Each corner of a bin shed's welded stainless top frame has to plug into a loose post when the buyer assembles it, and this part makes that joint. The post is square tube, 23.4 mm across inside, and butts against the frame's flat underside. Two 6.6 mm holes for M6 screws go through the post's outer wall, 30 and 80 mm below the frame. Nothing else keeps the top of the open front square, so the joint carries 18 Nm in the plane of the front. It gets wet. Four go into each shed, 12,000 a year.

A piece of 304 stainless square tube, 20 x 20 x 1 mm, is sawn 90 mm long and welded all round under the frame, like metal to like.

A 1 mm wall is one pitch of an M6 thread, so the tube is drilled 9 mm for two rivet nuts at 30 and 80 mm. Their 1.5 mm heads lie between spigot and post: 20 + 1.5 = 21.5 mm goes into 23.4 mm and leaves play for assembly. A 22 mm tube would not go in. The same gap gives room for the weld.

The screws are 50 mm apart, so 18 Nm puts 360 N on each. If the upper hole's section took the whole moment, it would see about 60 MPa, well below yield. The 90 mm length leaves 5.5 mm of wall beyond the lower hole.

CAD program (CadQuery, mm):

```python
"""Spigot."""

import cadquery as cq

WALL = 0.8
SPIGOT, SPIGOT_WALL, SPIGOT_R, SPIGOT_L = 20, 1, 2, 90  # loose in the post, with room for a weld all round
SPIGOT_SCREWS = (-30, -80)  # they clamp the post's outer wall to the spigot
RIVNUT_D = {5: 7, 6: 9}


def box_section(size, wall, r, length):
    """A square tube with rounded corners, from z = 0 down."""
    inner = size - 2 * wall
    outside = cq.Workplane("XY").rect(size, size).extrude(-length).edges("|Z").fillet(r)
    inside = cq.Workplane("XY").rect(inner, inner).extrude(-length).edges("|Z").fillet(r - wall)
    return outside.cut(inside)


spigot = box_section(SPIGOT, SPIGOT_WALL, SPIGOT_R, SPIGOT_L)

SPIGOT_HOLES = (
    cq.Workplane("YZ", origin=(SPIGOT / 2, 0, 0))
    .pushPoints([(0, z) for z in SPIGOT_SCREWS])
    .circle(RIVNUT_D[6] / 2)
    .extrude(-2 * WALL)
)

result = spigot.cut(SPIGOT_HOLES)
```
